In a robot's first axis all cables rise through the middle of a greased gear room. A fixed tube must keep grease and spinning parts away from them.

Datum: the upper face of the turret wall that holds the tube; depths run downward.
- The wall is 12 mm thick. It has a 40 mm bore, with a recess on top 45 mm across and 2.5 mm deep.
- The axis' motor is bolted to the wall's upper face after the tube is in, and its flange reaches 5 mm over the recess. Nothing may stand above that face there.
- The reducer's hollow input, 42 mm bore, spins round the tube at up to 1,410 rpm.
- A 40 x 52 x 7 shaft seal in that input sits from 101 to 108 mm deep and runs on the tube.
- The tube goes in from above, through the seal, once reducer, gear and turret are in place. DIN 3760 asks for a lead-in 3 mm smaller in diameter.
- The cable bundle is 32 mm across.
- It must not turn or creep.
- 150 a year.

The seal's lip runs at π x 0.04 x 1,410 / 60 = 3 m/s, so the surface must be hard and free of spiral marks. I turn the tube from C45 steel tube, induction-harden the end under the seal, and plunge-grind it, which leaves no lead to pump grease. Aluminium would wear a groove.

The bore is 35 mm, for the 32 mm bundle; its mouths are chamfered to spare the cables. That leaves a wall of about 2.5 mm.

The upper seat is 40.06 mm and presses into the 40 mm bore. A collar, 44 mm across and 2.5 mm high, stops it in the recess and ends flush. Below the seat the shank is 39.9 mm, so it drops through the bore freely and clears the spinning input by 1 mm.

The tube is 114 mm long. Its last 5 mm taper to 37 mm and open the seal's lip. The taper begins at 109 mm, 1 mm beyond the seal.

The model, in OpenSCAD:

```openscad
// Swivel tube.

$fn = 96;

tube_outside = 40;      // the seal's shaft
tube_inside = 35;
tube_long = 114;
tube_cone = [3, 5];     // off the diameter, high
tube_collar = [4, 2.5]; // onto the diameter, high


// Revolves points [diameter, z] about z.
module turn(profile) {
    rotate_extrude()
        polygon([for (p = profile) [p[0] / 2, p[1]]]);
}

// 0.06 tight in its bore, and pressed in up to its collar.
module tube(outside, inside, long, cone) {
    seat_d = outside + 0.06;
    shank = outside - 0.1;
    collar = outside + tube_collar[0];
    high = tube_collar[1];

    turn([
        [inside + 1, 0],
        [collar, 0],
        [collar, -high],
        [seat_d, -high],
        [seat_d, -15],
        [shank, -16],
        [shank, cone[1] - long],
        [outside - cone[0], -long],
        [inside + 0.6, -long],
        [inside, 0.3 - long],
        [inside, -0.5]
    ]);
}

tube(tube_outside, tube_inside, tube_long, tube_cone);
```
